The driven wheels of a 19.8 kg robotic mower need tyres that climb a 45% grass slope, turn on the spot and pass on 14 N m. The finished wheel is 123 mm in radius and 55 mm wide, from z −1.5 to 53.5. The rim offers a seat of 108.5 mm radius (109.1 at the inner edge) that ends at z 48.5, with ten notches 10 mm wide and 5 mm deep in that outer end. A screwed cap, 101.4 mm in radius, comes down to z 50.5 over whatever lies inside the seat's end. Sun, mud and stones are daily; the yearly need is 120,000.

Grip on grass comes from lugs that sink in. I use two rows of twenty, staggered by half a pitch so that one row takes over from the other. They stand about 10 mm above the band and narrow toward their tips, and fall away toward the tyre's sides.

TPU resists wear and tearing, and unlike vulcanised rubber it needs no curing in the mould.

The bore is moulded 2.3 mm smaller in radius than the seat, so the tyre is stretched by about 2% and grips by itself. Ten keys in the rim's notches carry the torque if mud gets underneath.

A thin lip reaches inward over the rim's end to 99 mm radius. It is 2.25 mm thick, and the cap's edge comes down to 2.0 mm above the level of the rim's end, so that the cap bears on the lip and helps to keep the tyre from walking off sideways.

The stretch moves more than the bore. If the bore alone allowed for it, the lip would be carried out to about 101.4 mm radius, clear of the cap's edge, and the lugs' tips from 123 to about 125 mm. So all other radii (lip, cap's opening, keys, band and lugs) are moulded 2.3 mm smaller too, the lip at 96.7 mm and the lugs' tips at 120.7 mm; the stretch then brings them to the sizes given here.

The part in build123d (millimetres):

```python
"""Tyre."""

import math
from build123d import *

DRAFT = 1  # degrees
AXLE_Z = 123
TYRE_IN, TYRE_OUT = 212.5, 267.5
MOTOR_X = 214
RIM_R = 108.5
TREAD_R = 112.5
CAP_R = 101.5
LUGS = 20
TYRE_STRETCH = 2.3  # all the tyre's radii are moulded so far under their size on the rim, and are drawn so
LIP_R, LIP_TOP, LIP_FOOT = 99, 3, 5  # the tyre's lip lies between cap and rim, so far under its face


def slope(degrees):
    return math.tan(math.radians(degrees))


def outline(points, r=0.0, plane=Plane.XY):
    with BuildSketch() as sketch:
        turn = sum(a[0] * b[1] - a[1] * b[0] for a, b in zip(points, [*points[1:], points[0]]))
        Polygon(*(points if turn > 0 else points[::-1]), align=None)
        if r:
            fillet(sketch.vertices(), r)
    return plane * sketch.face()


def oblong(x0, x1, y0, y1, grow=0.0):
    return [(min(x0, x1) - grow, min(y0, y1) - grow), (max(x0, x1) + grow, min(y0, y1) - grow), (max(x0, x1) + grow, max(y0, y1) + grow),
            (min(x0, x1) - grow, max(y0, y1) + grow)]


def ruled(*faces):
    return Solid.make_loft([face.outer_wire() for face in faces], ruled=True)


def pad(x0, x1, y0, y1, root, tip, r=0.0, draft=DRAFT):
    """A drafted block with rounded corners, of the given size at its tip."""
    grow = abs(tip - root) * slope(draft)
    return ruled(outline(oblong(x0, x1, y0, y1, grow), r and r + grow, Plane.XY.offset(root)), outline(oblong(x0, x1, y0, y1), r, Plane.XY.offset(tip)))


def tyre_keys(grow, seat=RIM_R):
    top = TYRE_OUT - MOTOR_X - LIP_FOOT + 1
    foot = top - 6 - 2 * grow
    return [Rot(Z=36 * k + 9) * pad(seat - 5, seat + 1.5, -5 - grow, 5 + grow, top, foot, draft=3) for k in range(10)]


inner, outer = TYRE_IN - MOTOR_X, TYRE_OUT - MOTOR_X
middle, bore = (inner + outer) / 2, RIM_R - TYRE_STRETCH
tread, tips, cap, lip = (r - TYRE_STRETCH for r in (TREAD_R, AXLE_Z, CAP_R, LIP_R))  # the stretch brings them to size
section = lambda z, tip, root: outline([(tread - 2, -root), (tip, 3.4 - root), (tip, root - 3.4), (tread - 2, root)], 0, Plane.XY.offset(z))
lug = lambda end, way: ruled(section(middle, tips - 0.05, 5.8), section(end - 6 * way, tips - 0.4, 5.5), section(end, tread + 5.5, 5.1))
with BuildPart() as part:
    with BuildSketch(Plane.XZ):
        Polygon((bore + 0.6, inner), (tread, inner), (tread + 0.4, middle), (tread, outer), (cap + 0.4, outer), (cap + 0.3, outer - LIP_TOP + 0.25),
                (lip, outer - LIP_TOP + 0.25), (lip + 0.1, outer - LIP_FOOT), (bore, outer - LIP_FOOT), align=None)
    revolve(axis=Axis.Z)
    add([Rot(Z=360 / LUGS * (k + turn)) * lug(end, way) for k in range(LUGS) for turn, end, way in ((0, outer, 1), (0.5, inner, -1))])
    add(tyre_keys(0, bore))  # keys in the rim's notches

result = part.part
```
